Job: the box-like front of a tracked vehicle's hull. It covers a service window in the front wall and carries a removable panel in front of it. Five a year.

Take heights from the ground and distances forward from the front wall's outer face. The wall's top is at 476 mm. Its window, 270 by 70 mm, is centred at 400 mm. Below 178 mm the hull's chin slopes back at 45 degrees, starting from the wall's inner face, 5 mm behind the outer one, and the nose should close against it. Two side cheeks, 322 mm apart inside, are welded to the nose's edges.

The panel is flat, 310 by 102 mm and 3 mm thick, with four M4 screws on 294 by 76 mm, also centred at 400 mm. A hand must reach through to the window. The tracks end 74 mm ahead of the wall, and the nose must stay behind that.

Expect rain, mud and knocks from kerbs. An 8 mm lashing eye will be welded underneath.

This is a cover that takes knocks, so 4 mm S235 sheet is enough, and it welds to the steel hull. Pressing would need a tool for five pieces a year. A laser-cut blank with three folds needs none, and leaves only the ends and the cheeks' edges to weld.

The top runs forward level with the hull's top, and the face stands 45 mm ahead of the wall, 29 mm behind the tracks' front. The face is upright from the top fold down to 340 mm, so the whole panel lies on a flat. From there it leans back by 10 degrees to a flat bottom at 145 mm, which runs back to the chin and gives the lashing eye a seat.

The opening repeats the wall's window, 270 by 70 mm with 8 mm corners, so a hand passes straight through both. The panel overlaps it by 20 mm at the ends and 16 mm above and below. Its M4 screws go into threads in the sheet, tapped in a jig, and need no nuts behind.

The panel has no seal, so rain gets in behind it. In a closed nose the water would stand on the bottom, and could rise 216 mm to the window's lower edge at 365 mm and run into the hull. So the blank has an 8 mm drain hole through the flat bottom, at the middle of its width and 15 mm behind the wall's outer face.

The part in OpenSCAD (millimetres):

```openscad
// Nose. z is the height from the ground; forward is -y, and the front wall's outer face lies at y = -560.

$fn = 96;
eps = 0.01;

HULL_FRONT = -560;
HULL_T = 5;
BELLY = 80;
CHIN_Z = 178;
HULL_TOP = 476;
NOSE_W = 330;
NOSE_T = 4;
NOSE_FRONT = -605;
NOSE_KNEE = 340;
NOSE_BOTTOM = 145;
NOSE_RAKE = 10;
DRAIN_D = 8;
DRAIN_Y = HULL_FRONT + 15;  // lets out the rain that gets in behind the panel
PANEL_Z = 400;
PANEL_SCREWS = [294, 76];
WINDOW_SIZE = [270, 70];

CHIN_Y = HULL_FRONT + HULL_T + CHIN_Z - BELLY;
NOSE_MID = NOSE_FRONT + NOSE_T / 2;
NOSE_FOLD = [
    [HULL_FRONT, HULL_TOP - NOSE_T / 2],
    [NOSE_MID, HULL_TOP - NOSE_T / 2],
    [NOSE_MID, NOSE_KNEE],
    [NOSE_MID + (NOSE_KNEE - NOSE_BOTTOM - NOSE_T / 2) * tan(NOSE_RAKE), NOSE_BOTTOM + NOSE_T / 2],
    [CHIN_Y + BELLY - NOSE_BOTTOM - NOSE_T, NOSE_BOTTOM + NOSE_T / 2]
];  // y, z

function heading(a, b) = atan2(b[1] - a[1], b[0] - a[0]);
function left(h) = [-sin(h), cos(h)];

// The bend at corner b, r on the middle line, moved d to the left; the path turns left.
function bend(a, b, c, r, d, steps = 24) =
    let (
        h = heading(a, b),
        turn = (heading(b, c) - h + 360) % 360,
        centre = b - r * tan(turn / 2) * [cos(h), sin(h)] + r * left(h)
    )
    [for (i = [0 : steps]) centre - (r - d) * left(h + turn * i / steps)];

// One face of the sheet, d to the left of its middle line.
function face(p, r, d) =
    let (n = len(p))
    concat(
        [p[0] + d * left(heading(p[0], p[1]))],
        [for (i = [1 : n - 2]) each bend(p[i - 1], p[i], p[i + 1], r, d)],
        [p[n - 1] + d * left(heading(p[n - 2], p[n - 1]))]
    );

// The section of a folded sheet, from the corners of its middle line.
module folded(points, thickness, radius) {
    r = radius + thickness / 2;
    inner = face(points, r, thickness / 2);
    outer = face(points, r, -thickness / 2);
    polygon(concat(outer, [for (i = [len(inner) - 1 : -1 : 0]) inner[i]]));
}

module rounded_rectangle(size, r) {
    offset(r = r)
        square([size[0] - 2 * r, size[1] - 2 * r], center = true);
}

module panel_openings() {
    rounded_rectangle(WINDOW_SIZE, 8);
    for (a = [-1, 1], b = [-1, 1])
        translate([a * PANEL_SCREWS[0] / 2, b * PANEL_SCREWS[1] / 2])
            circle(d = 4);
}

module nose() {
    difference() {
        rotate([90, 0, 90])
            linear_extrude(height = NOSE_W - 2 * NOSE_T, center = true)
                folded(NOSE_FOLD, NOSE_T, NOSE_T);

        translate([0, NOSE_FRONT, PANEL_Z])
            rotate([90, 0, 0])
                translate([0, 0, -NOSE_T - eps])
                    linear_extrude(height = NOSE_T + 2 * eps)
                        panel_openings();

        translate([0, DRAIN_Y, NOSE_BOTTOM - eps])
            cylinder(d = DRAIN_D, h = NOSE_T + 2 * eps);
    }
}

nose();
```
